The shallower half of a toy's gear case, 20,000 a year. Datum: the output shaft's axis on the joint plane; y toward the motor, z up, depth outward.

1. Bearings 4.0 mm across and 2.6 long, with 5.8 × 0.5 flanges, at y 0 and −12; inner flange faces at depth 6.5. Load 90 N at y 0. That shaft passes out; the other, 3 mm thick, must stay in.
2. The mating half has sockets of 2.5 mm at (−21, −9) and 1.3 mm at (−6.3, 10.2), and takes 2.9 mm screws at (−21, 9), (10.2, 9), (10.2, −9).
3. Motor: 20 high, 15 over flats, from y 16.2 to 41.2, axis on the joint plane; a boss in front, 6 mm across and 1.6 long, centres its pinion. Hold it without rattle; let it be changed.
4. An 18.7 mm gear at y 0, its back at depth 4.0, must not leave its pinion near y 9.
5. From below (z −12.5), a 4.2 × 0.8 spigot and a 2.2 mm tapping screw enter at y −12.5, depth 4.
6. Gears visible; outside, a place to fix one M3 screw.

Bearing seats, pegs, windows and a motor clip in one piece call for a moulding. ABS is stiff and springs enough for the clip.

- **Bearings:** seats of 3.95 mm give a press fit, in bosses that stand 1.7 mm outside the wall. 90 N on 4 × 2.6 mm is 9 MPa, well inside ABS. The output opening is 3.4 mm; the other narrows to 2.2 mm and traps its shaft.
- **Joint:** pegs of 2.4 and 1.2 mm locate the halves, and the screws pass through 3.2 mm holes.
- **Motor:** two crush ribs fill the 0.1 mm play at its flat. They stand at depth 7.35, so that a 15.0 mm motor crushes them by 0.15 mm. At depth 7.5 they would only touch it and have nothing to crush: a slightly thinner one would rattle, and it could slide 0.2 mm between the front wall and the hook. A hook 8 mm wide and 1.1 mm thick reaches behind the end cap with a 1 mm barb. Over 13.8 mm of free length, springing it clear strains it by 1.5 × 1.1 × 1 / 13.8² = 0.9 %.
- **Gear:** a pad stands 0.15 mm behind the rim, opposite the pinion.
- **Holder screw:** a sill gives its 1.7 mm pilot hole enough depth.
- **Outside:** an ear at the foot carries a 3.2 × 4.8 mm slot. The middle of each of the ear's two ribs is 3.8 mm from the slot's middle, which leaves 6.6 mm between them. At the slot's outer end the 5.6 mm head of an M3 screw sits flat there, and so does its 5.5 mm nut, 6.4 mm over the corners. Ribs at 2.6 mm would leave only 4.2 mm, too little for either.

Most walls along the draw have 0.6° of draft.

The part in build123d (millimetres):

```python
"""Far case. X is the brief's y and Y its z. The joint plane is Z = 0 and depth runs to -Z: the half is drawn toward +Z and mirrored last.

SEAM_X, CASE_X, CROWN_X and the x in MOUNTS are measured across the toy from its middle; the joint plane lies at -5.
The eyelets are the bearings, the crown is the 18.7 mm gear, and the holder is the part that is screwed on from below.
"""

from functools import cache
from math import radians, tan
from build123d import *

NEAR, FAR = 1, -1
SIDES = (NEAR, FAR)
DRAFT, LEAD_IN = 0.6, 0.3
UP = (Align.CENTER, Align.CENTER, Align.MIN)
MODULE = 0.5
WHEEL_TEETH = 36
STEP_TEETH = 12
IDLER_Y = -MODULE * (WHEEL_TEETH + STEP_TEETH) / 2
CROWN_DISC = 1.2
CROWN_ROOT = 2.8
SEAM_X, CASE_X, CASE_WALL = -5, 14, 2
CASE_TOP, CASE_BOTTOM, CEILING, CASE_FLOOR = 12.3, -12.5, 10.4, -11
NOSE_Y, MAIN_Y, STEP_Y, NECK_Y, SLEEVE_Y = -24.2, (-17.3, 7.3), 12.9, 16.5, 27.5
SKIN, EDGE_R, MAIN_R, NOSE_R, STEP_R = 1.4, 0.6, 1, 3.2, 2.7
MAIN_H = {side: CASE_X - side * SEAM_X for side in SIDES}
NOSE_H, STEP_H, NECK_H = {NEAR: 15, FAR: 4}, {NEAR: 15, FAR: 6}, {NEAR: 8.7, FAR: 6}
CASE_SCREWS, CASE_PEG = [(-21, 9), (10.2, 9), (10.2, -9)], (-21, -9)
POST_R, PEG_D, PEG_H, RIDGE_PEG_D = 2.8, 2.4, 1.8, 1.2
CASE_PILOT, CASE_CLEAR = 2.4, 3.2
BOSS_D, BOSS_H, BOSS_TAPER, EYELET_SEAT, EYELET_SEAT_L = 8.4, 1.7, 7, 3.95, 2.8  # the eyelets are pressed in
OUTPUT_MOUTH, IDLER_MOUTH, IDLER_DISH = 3.4, 2.2, 3.8
FRONT_WINDOW, REAR_WINDOW, REAR_WINDOW_H = (-17, -9), (-3.6, 5.4), {NEAR: 16.4, FAR: 4}
RECESS_Y, RECESS_Z, RIDGE_AT, RIDGE_D = (-15, 6.2), 11.4, (-6.3, 10.2), 3.6
NOSE_WINDOW_Z, GUSSET_Z, GUSSET_H, RIB_T = 5.5, 5, 3.2, 1
SPARE_HOLE, SPARE_HOLE_D, RIDGE_HOLE_D, STUB_AT, STUB_D = (2.2, 8.6), 2.8, 1.7, (14.7, 10.5), 3.2
EAR_Y, EAR_W, EAR_POINT, EAR_T, EAR_R = -5.5, 13, 10.6, 2.1, 4
EAR_SLOT, EAR_SLOT_L, EAR_SLOT_AT = 3.2, 4.8, 2.9  # for an M3 screw
EAR_RIB_AT = 3.8  # from the slot's middle, so that the screw's head or nut sits flat between the ribs
RIM_NOTCH_Y, RIM_NOTCH_W, RIM_NOTCH_DEEP = (0, 2.6), 0.8, 0.5
MOUNTS = [(9, -12.5), (-9, -12.5), (5.5, 10.2)]  # (x, y) of the holder's screws, each in a spigot that locates the case
MOUNT_PILOT = 1.7
MOUNT_DEEP = 5.7
SILL_W = 5.4
SPIGOT_D = 4.2
SPIGOT_H = 0.8
SPIGOT_PLAY = 0.15
BACKING_PAD, BACKING_GAP = (6.5, 9, -1.5, 1.5), 0.15  # behind the crown's rim, so that it can't leave the pinion
SLEEVE_R, SLEEVE_H = 11.2, 8.7
LATCH_W, LATCH_BARB, LATCH_RAMP, CRUSH_RIB_AT, CRUSH_RIB_W = 8, 1, 2.8, 3, 1  # the ribs take the motor's play
CRUSH = 0.15  # how far the ribs stand in past the motor's flat
MOTOR_Y = 16.2
MOTOR_D = 20
MOTOR_FLATS = 15
MOTOR_L = 25
MOTOR_PLAY = 0.1
MOTOR_BOSS_D = 6
CROWN_X = SEAM_X - CROWN_ROOT - CROWN_DISC


def oblong(x0, x1, y0, y1, radius=0):
    """A rectangle by its sides."""
    with BuildSketch() as outline:
        with Locations(((x0 + x1) / 2, (y0 + y1) / 2)):
            Rectangle(abs(x1 - x0), abs(y1 - y0))
        if radius:
            fillet(outline.vertices(), radius)
    return outline.sketch


def disc(at, d):
    with BuildSketch() as outline:
        with Locations(at):
            Circle(d / 2)
    return outline.sketch


def prism(sketch, z0, z1, taper=DRAFT, edge=0):
    """The sketch at z0, drawn toward z1 with draft; edge rounds its far end."""
    with BuildPart() as block:
        extrude(sketch, amount=abs(z1 - z0), dir=(0, 0, 1), taper=taper)
        if edge:
            fillet(block.faces().sort_by(Axis.Z)[-1].edges(), edge)
    shape = block.part if z1 > z0 else block.part.mirror(Plane.XY)
    return shape.moved(Location((0, 0, z0)))


def lead_in(d):
    """The chamfer of a hole that runs from the origin along Z."""
    return Solid.make_cone(d / 2 + LEAD_IN, d / 2, LEAD_IN)


def can_outline(d, flats):
    with BuildSketch() as outline:
        Circle(d / 2)
        Rectangle(2 * d, flats, mode=Mode.INTERSECT)
    return outline.sketch


def along_motor(sketch, y0, y1):
    """A section drawn along the motor's axis, in a case half's frame."""
    with BuildPart() as run:
        with BuildSketch(Plane.YZ.offset(y0)):
            add(sketch)
        extrude(amount=y1 - y0)
    return run.part


def chamber_outline(y0, y1):
    """The gear chamber between two stations, less the screw posts."""
    with BuildSketch() as outline:
        add(oblong(y0, y1, CASE_FLOOR, CEILING))
        for y, z in CASE_SCREWS + [CASE_PEG]:
            with Locations((y, z)):
                SlotCenterPoint((0, z / 2), (0, 0), 2 * POST_R, mode=Mode.SUBTRACT)
            if y < 0:
                add(oblong(NOSE_Y, y, z * (1 - POST_R / abs(z)), 2 * z), mode=Mode.SUBTRACT)
    return outline.sketch


@cache
def case_hollow(side):
    """Gear chamber, windows, top recess and motor seat of one half."""
    wall = MAIN_H[side] - CASE_WALL
    above = 2 * CASE_TOP
    with BuildPart() as hollow:
        add(prism(chamber_outline(MAIN_Y[0] + SKIN, MAIN_Y[1] - SKIN + 0.1), 0, wall))
        add(prism(chamber_outline(NOSE_Y + SKIN, IDLER_Y), 0, NOSE_H[side] - SKIN))
        add(prism(chamber_outline(0, STEP_Y - SKIN), 0, STEP_H[side] - SKIN))
        add(prism(chamber_outline(0, MOTOR_Y - MOTOR_PLAY - SKIN), 0, NECK_H[side] - SKIN))
        add(prism(oblong(2 * NOSE_Y, CASE_PEG[0], -NOSE_WINDOW_Z, NOSE_WINDOW_Z), 0, NOSE_H[side] - SKIN))
        add(prism(oblong(*REAR_WINDOW, 0, above), 0, REAR_WINDOW_H[side]))
        add(prism(oblong(*RECESS_Y, RECESS_Z, above), 0, wall + 0.6))
        if side == NEAR:
            add(prism(oblong(*FRONT_WINDOW, 0, above), 0, NOSE_H[side] - SKIN))
        add(along_motor(can_outline(MOTOR_D + 2 * MOTOR_PLAY, MOTOR_FLATS + 2 * MOTOR_PLAY), 0, MOTOR_Y + 2 * MOTOR_L)
            & prism(oblong(MOTOR_Y - MOTOR_PLAY, MOTOR_Y + 2 * MOTOR_L, -above, above), 0, SLEEVE_R))
        add(along_motor(disc((0, 0), MOTOR_BOSS_D + 0.04), STEP_Y, MOTOR_Y + 1))  # centres the pinion
        with Locations(Plane((MOTOR_Y, 0, 0), z_dir=(-1, 0, 0))):
            add(lead_in(MOTOR_BOSS_D + 0.04))
    return hollow.part


def ear_slot(side):
    with BuildPart() as slot:
        with BuildSketch(Plane.XZ.offset(-CASE_BOTTOM)):
            with Locations((EAR_Y, MAIN_H[side] + EAR_SLOT_AT)):
                SlotOverall(EAR_SLOT_L, EAR_SLOT, rotation=90)
        extrude(amount=-EAR_T)
    return slot.part


def mount_seats(side):
    """For each of the holder's screws, the seat of its spigot and its pilot hole."""
    with BuildPart() as seats:
        with Locations(*[Plane((y, CASE_BOTTOM, side * (x - SEAM_X)), z_dir=(0, 1, 0)) for x, y in MOUNTS if side * (x - SEAM_X) > 0]):
            Cylinder((SPIGOT_D + SPIGOT_PLAY) / 2, SPIGOT_H, align=UP)
            Cylinder(MOUNT_PILOT / 2, MOUNT_DEEP, align=UP)
            with Locations((0, 0, SPIGOT_H)):
                add(lead_in(MOUNT_PILOT))
    return seats.part


def ear(side):
    """Mounting ear with its two ribs."""
    root = MAIN_H[side]
    with BuildPart() as lug:
        with BuildSketch(Plane.XZ.offset(-CASE_BOTTOM)) as plan:
            Polygon((EAR_Y - EAR_W / 2, root), (EAR_Y + EAR_W / 2, root), (EAR_Y, root + EAR_POINT), align=None)
            fillet(plan.vertices().sort_by(Axis.Y)[-1], EAR_R)
        extrude(amount=-EAR_T)
        split(bisect_by=Plane((0, CASE_BOTTOM + EAR_T, root), z_dir=(0, -1, -tan(radians(2 * DRAFT)))))
        for hand in (-1, 1):
            with BuildSketch(Plane.YZ.offset(EAR_Y + hand * EAR_RIB_AT)):
                Polygon((CASE_BOTTOM + 1, root), (CASE_BOTTOM + 5, root), (CASE_BOTTOM + 2, root + 3), (CASE_BOTTOM + 1, root + 3), align=None)
            extrude(amount=RIB_T / 2, both=True)
    return lug.part


def case_half(side):
    wall, below = MAIN_H[side] - CASE_WALL, 2 * CASE_BOTTOM
    shafts = [(0, 0), (IDLER_Y, 0)]
    with BuildPart() as half:
        # stepped shell
        add(prism(oblong(*MAIN_Y, below, CASE_TOP, MAIN_R), 0, MAIN_H[side], edge=EDGE_R))
        add(prism(oblong(NOSE_Y, IDLER_Y, below, CASE_TOP, NOSE_R), 0, NOSE_H[side], edge=EDGE_R * (side == NEAR)))
        if side == NEAR:
            add(prism(oblong(0, STEP_Y, below, CASE_TOP, STEP_R), 0, STEP_H[side], edge=EDGE_R))
        add(prism(oblong(0, NECK_Y, below, CASE_TOP, EDGE_R), 0, NECK_H[side]))
        split(bisect_by=Plane.XZ.offset(-CASE_BOTTOM), keep=Keep.BOTTOM)
        add(along_motor(can_outline(2 * SLEEVE_R, 2 * SLEEVE_H), 0, 2 * SLEEVE_Y) & prism(oblong(MOTOR_Y - MOTOR_PLAY - SKIN, SLEEVE_Y, below, -below), 0, SLEEVE_R))
        add(case_hollow(side), mode=Mode.SUBTRACT)
        # ridge between the windows, shaft bosses, ear and gussets
        add(prism(disc(RIDGE_AT, RIDGE_D), wall + 1, 0))
        for at in shafts:
            add(prism(disc(at, BOSS_D), MAIN_H[side], MAIN_H[side] + BOSS_H, taper=BOSS_TAPER, edge=0.3))
        add(ear(side))
        for z in (-GUSSET_Z, GUSSET_Z):
            with BuildSketch(Plane.XZ.offset(z)):
                Polygon((NOSE_Y + 1, NOSE_H[side]), (MAIN_Y[0] + 0.5, NOSE_H[side]), (MAIN_Y[0] + 0.5, NOSE_H[side] + GUSSET_H), align=None)
            extrude(amount=RIB_T / 2, both=True)
        add(prism(oblong(*RIM_NOTCH_Y, CASE_TOP - RIM_NOTCH_DEEP, 2 * CASE_TOP), MAIN_H[side], MAIN_H[side] - RIM_NOTCH_W), mode=Mode.SUBTRACT)
        # sill for the holder's front screw, and ribs on the motor's flat
        x, y = MOUNTS[side == FAR]
        add(prism(oblong(y - SILL_W / 2, y + SILL_W / 2, CASE_FLOOR - 0.5, CASE_BOTTOM + MOUNT_DEEP + 1), wall, side * (x - SEAM_X) - SILL_W / 2))
        add([ear_slot(side), mount_seats(side)], mode=Mode.SUBTRACT)
        for z in (-CRUSH_RIB_AT, CRUSH_RIB_AT):
            with BuildSketch(Plane.XZ.offset(z)):
                Polygon((MOTOR_Y, SLEEVE_H - 0.5), (MOTOR_Y, MOTOR_FLATS / 2 - CRUSH), (SLEEVE_Y - 4, MOTOR_FLATS / 2 - CRUSH), (SLEEVE_Y - 1, MOTOR_FLATS / 2 + 0.3), align=None)
            extrude(amount=CRUSH_RIB_W / 2, both=True)
        # eyelet seats, and a narrowed mouth that traps the idler shaft
        with Locations(*[(*at, wall) for at in shafts]):
            Cylinder(EYELET_SEAT / 2, EYELET_SEAT_L, align=UP, mode=Mode.SUBTRACT)
            add(lead_in(EYELET_SEAT), mode=Mode.SUBTRACT)
        for at, d in zip(shafts, (OUTPUT_MOUTH, IDLER_MOUTH)):
            add(prism(disc(at, d), wall, MAIN_H[side] + BOSS_H, taper=0), mode=Mode.SUBTRACT)
        with Locations((IDLER_Y, 0, MAIN_H[side] + BOSS_H - 0.4)):
            Cone(IDLER_MOUTH / 2, IDLER_DISH / 2, 0.4, align=UP, mode=Mode.SUBTRACT)
        add(prism(disc(RIDGE_AT, RIDGE_HOLE_D), MAIN_H[side], wall), mode=Mode.SUBTRACT)
        add(prism(disc(SPARE_HOLE, SPARE_HOLE_D), wall - 0.5, MAIN_H[side], taper=0), mode=Mode.SUBTRACT)
        for at in CASE_SCREWS:
            face, hole = (NOSE_H if at[0] < 0 else STEP_H)[side], disc(at, CASE_PILOT if side == NEAR else CASE_CLEAR)
            over_mount = side == NEAR and at == (MOUNTS[2][1], CASE_PEG[1])  # the holder's rear screw needs this post solid
            add([prism(hole, 0, face / 2), prism(hole, face, face - CASE_WALL if over_mount else face / 2)], mode=Mode.SUBTRACT)
    return half.part


hook = MOTOR_Y + MOTOR_L + MOTOR_PLAY
end = hook + 0.8 + LATCH_RAMP
seat, barb = MOTOR_FLATS / 2 + MOTOR_PLAY, MOTOR_FLATS / 2 - LATCH_BARB
with BuildPart() as half:
    add(case_half(FAR))
    for at, d in ((CASE_PEG, PEG_D), (RIDGE_AT, RIDGE_PEG_D)):  # pegs
        add(prism(disc(at, d), 0, -PEG_H, edge=0.3))
    add(prism(disc(CASE_PEG, CASE_PILOT), NOSE_H[FAR], SKIN), mode=Mode.SUBTRACT)
    add(prism(disc(STUB_AT, STUB_D), STEP_H[FAR], MAIN_H[FAR], edge=0.4))
    add(prism(oblong(*BACKING_PAD, 0.5), STEP_H[FAR] - SKIN, SEAM_X - CROWN_X + BACKING_GAP, taper=0))
    with BuildSketch(Plane.XZ):  # hook behind the motor's end cap; it springs aside to let a worn motor out
        Polygon((SLEEVE_Y - 1, seat), (hook, seat), (hook, barb), (end - LATCH_RAMP, barb), (end, seat + 0.2), (end, SLEEVE_H), (SLEEVE_Y - 1, SLEEVE_H), align=None)
    extrude(amount=LATCH_W / 2, both=True)
    mirror(about=Plane.XY, mode=Mode.REPLACE)

result = half.part
```
